- This part carries the motor of a linear stage, whose shaft is the drive screw, and stops the carriage at the motor end.
- Datum: the screw's axis on the motor's face; y runs away from the motor.
- Motor: 28 square, pilot 22 x 2, four M2.5 threads on a 23 square. Screws may enter them by 3.5 at most.
- Base: seat 22 below the axis, with a shoulder at y = 10. Two M3 screws come up at y = 4, 4 either side, and reach 6.3 in.
- Guide rail: 12 wide, 8 high on the same seat, ending at y = 8. It sets the sideways position.
- Home sensor: two M2.5 screws from the left at y = 4.5, 7.5 and 15.5 below the axis, reaching 4.8 in.
- The carriage comes up to y = 10 and the guide block to 10.85; nothing may stand beyond 10.
- Load: 82.5 N along the screw, both ways.
- 2,000 a year, indoors.

The thrust acts 22 mm above the foot, a moment of 82.5 x 22 = 1.8 N m. A plate 10 mm thick fills the space up to the base's shoulder. Even if the whole foot were only 7.5 thick and lost both tapped holes, bending would stay under 10 MPa.

I mill it from 6061-T6 and anodise it. Pilot bore, outline and rail pocket are cut in one holding, because together they put the screw over the rail.

The pocket is 12.06 wide and 2.5 deep, so the rail enters by 2 and keeps 0.5 at its end. Relief holes of 2 mm clear its upper corners. The foot threads lie behind the pocket.

The motor's screw heads are 2.5 high and sit in recesses 3 deep, so nothing meets the guide block. With 7 mm under the heads, M2.5 x 10 screws enter the motor by 3. The sensor's threads pass above and below the lower left motor screw, with 1.3 mm between the holes.

The model, in FreeCAD:

```python
"""Motor bracket. Origin: the screw's axis on the motor's face. Bore and holes are those of a NEMA 11 face."""

import math
import FreeCAD as App
import Part
from FreeCAD import Vector

PITCH = {1.6: 0.35, 2: 0.4, 2.5: 0.45, 3: 0.5}  # ISO metric coarse
CLEARANCE = {2: 2.4, 2.5: 2.9, 3: 3.4}  # ISO 273 medium
DRILL_POINT = 140
MOUTH = 0.15  # chamfer on tapped holes
LEAD_IN = 0.3  # chamfer on the pilot bore
EDGE = 0.2  # broken outer edges
WIDTH = 28
BRACKET_T = 10
RAIL_W = 12
RAIL_H = 8
RAIL_Y = 8  # the rail's end inside the bracket
BLOCK_TOP = 13
RAIL_PLAY = 0.03  # a side, in the pocket that keys the bracket to the rail
RELIEF_D = 2  # corner holes of that pocket
NOTCH_W, NOTCH_H = RAIL_W + 2 * RAIL_PLAY, RAIL_H + 0.1
CARRIAGE_SEAT = 9
AXIS_H = BLOCK_TOP + CARRIAGE_SEAT  # the screw above the rail's seat
CORNER_R = 2.5
BOLT_SQUARE = 23
PILOT_D = 22
BOLT_HOLES = [(x * BOLT_SQUARE / 2, y * BOLT_SQUARE / 2) for x, y in ((1, 1), (-1, 1), (-1, -1), (1, -1))]
CORNER_NOTCH = 5  # the recesses for the motor's screw heads
BRACKET_RECESS = 3
BRACKET_POCKET = BRACKET_T - RAIL_Y + 0.5
BRACKET_FEET = [(-4, 4), (4, 4)]  # x, y of its screws
FOOT_THREAD = 7.3
SENSOR_Y, SENSOR_DROP = 4.5, 11.5  # its screws, and its middle below the axis
SENSOR_PITCH = 8
SENSOR_THREADS = (5.6, 8.4)  # the upper one runs through into the pilot bore
SENSOR_ZS = [-SENSOR_DROP + side * SENSOR_PITCH / 2 for side in (-1, 1)]


def turned(*profile):
    """A solid of revolution about z through (r, z) corners."""
    points = [Vector(r, 0, z) for r, z in profile]
    face = Part.Face(Part.makePolygon(points + points[:1]))
    return face.revolve(Vector(0, 0, 0), Vector(0, 0, 1), 360)


def drill_depth(d, thread):
    """Full-diameter depth of the core hole under a blind thread."""
    return thread + 1.5 * PITCH[d] + 0.05


def point_length(d):
    return d / 2 / math.tan(math.radians(DRILL_POINT / 2))


def tapped_hole(d, thread):
    """A blind thread down from z = 0, with its chamfer, core hole and drill point."""
    core, depth = d - PITCH[d], drill_depth(d, thread)
    return turned((0, 0), (d / 2 + MOUTH, 0), (d / 2, -MOUTH), (d / 2, -thread), (core / 2, -thread), (core / 2, -depth), (0, -depth - point_length(core)))


def plain_hole(d, depth, mouth=MOUTH):
    return turned((0, 0), (d / 2 + mouth, 0), (d / 2, -mouth), (d / 2, -depth), (0, -depth))


def facing(origin, normal):
    """A place on a face, with z along its outward normal."""
    return App.Placement(Vector(*origin), App.Rotation(Vector(0, 0, 1), Vector(*normal)))


def placed(shape, place):
    return shape.transformed(place.toMatrix())


def front(x, z):
    """A point on the bracket's front face."""
    return Vector(x, BRACKET_T, z)


def arc(*points):
    return Part.Arc(*[front(x, z) for x, z in points]).toShape()


def lines(*points):
    return Part.makePolygon([front(x, z) for x, z in points]).Edges


def head_recess():
    """Room for a corner screw's head: round toward the axis, open to the two sides."""
    c, r = BOLT_SQUARE / 2, CORNER_NOTCH / 2
    near, far = c - r, c - r + 3 * CORNER_NOTCH
    s = r * math.sqrt(0.5)
    edges = [arc((near, c), (c - s, c - s), (c, near))]
    edges += lines((c, near), (far, near), (far, far), (near, far), (near, c))
    return Part.Face(Part.Wire(edges))


def side_recess():
    """Room for a lower screw's head: round toward the axis, open to the side."""
    c, r = BOLT_SQUARE / 2, CORNER_NOTCH / 2
    far = c + CORNER_NOTCH
    edges = [arc((c, -c + r), (c - r, -c), (c, -c - r))]
    edges += lines((c, -c - r), (far, -c - r), (far, -c + r), (c, -c + r))
    return Part.Face(Part.Wire(edges))


def rail_notch():
    """The notch over the rail with its two relief holes, in x and z about the screw's axis."""
    w, r = NOTCH_W / 2, RELIEF_D / 2
    top, bottom = NOTCH_H - AXIS_H, -NOTCH_H - AXIS_H
    s = r * math.sqrt(0.5)
    edges = lines((-w, top - r), (-w, bottom), (w, bottom), (w, top - r))
    edges += [arc((w, top - r), (w + s, top + s), (w - r, top))]
    edges += lines((w - r, top), (-w + r, top))
    edges += [arc((-w + r, top), (-w - s, top + s), (-w, top - r))]
    return Part.Face(Part.Wire(edges))


bracket = Part.makeBox(WIDTH, BRACKET_T, AXIS_H + WIDTH / 2, Vector(-WIDTH / 2, 0, -AXIS_H))
corners = [
    e for e in bracket.Edges
    if abs(e.CenterOfMass.y - BRACKET_T / 2) < 0.01 and e.CenterOfMass.z > WIDTH / 2 - 0.01
]
bracket = bracket.makeFillet(CORNER_R, corners)
bracket = bracket.makeChamfer(EDGE, [e for e in bracket.Edges if e.BoundBox.YMax < 0.01])
step_edge = [
    e for e in bracket.Edges
    if e.CenterOfMass.z < -AXIS_H + 0.01 and e.CenterOfMass.y > BRACKET_T - 0.01
]
bracket = bracket.makeChamfer(EDGE, step_edge)  # clears the corner of the base's step

bracket = bracket.cut(placed(plain_hole(PILOT_D, BRACKET_T, LEAD_IN), facing((0, 0, 0), (0, -1, 0))))
for x, z in BOLT_HOLES:
    bracket = bracket.cut(Part.makeCylinder(CLEARANCE[2.5] / 2, BRACKET_T, Vector(x, 0, z), Vector(0, 1, 0)))
for face in (head_recess(), side_recess()):
    recess = face.extrude(Vector(0, -BRACKET_RECESS, 0))
    bracket = bracket.cut(recess)
    bracket = bracket.cut(recess.mirror(Vector(0, 0, 0), Vector(1, 0, 0)))
bracket = bracket.cut(rail_notch().extrude(Vector(0, -BRACKET_POCKET, 0)))
for x, y in BRACKET_FEET:
    bracket = bracket.cut(placed(tapped_hole(3, FOOT_THREAD), facing((x, y, -AXIS_H), (0, 0, -1))))
for z, thread in zip(SENSOR_ZS, SENSOR_THREADS):
    bracket = bracket.cut(placed(tapped_hole(2.5, thread), facing((-WIDTH / 2, SENSOR_Y, z), (-1, 0, 0))))

result = bracket
Part.show(result)
```
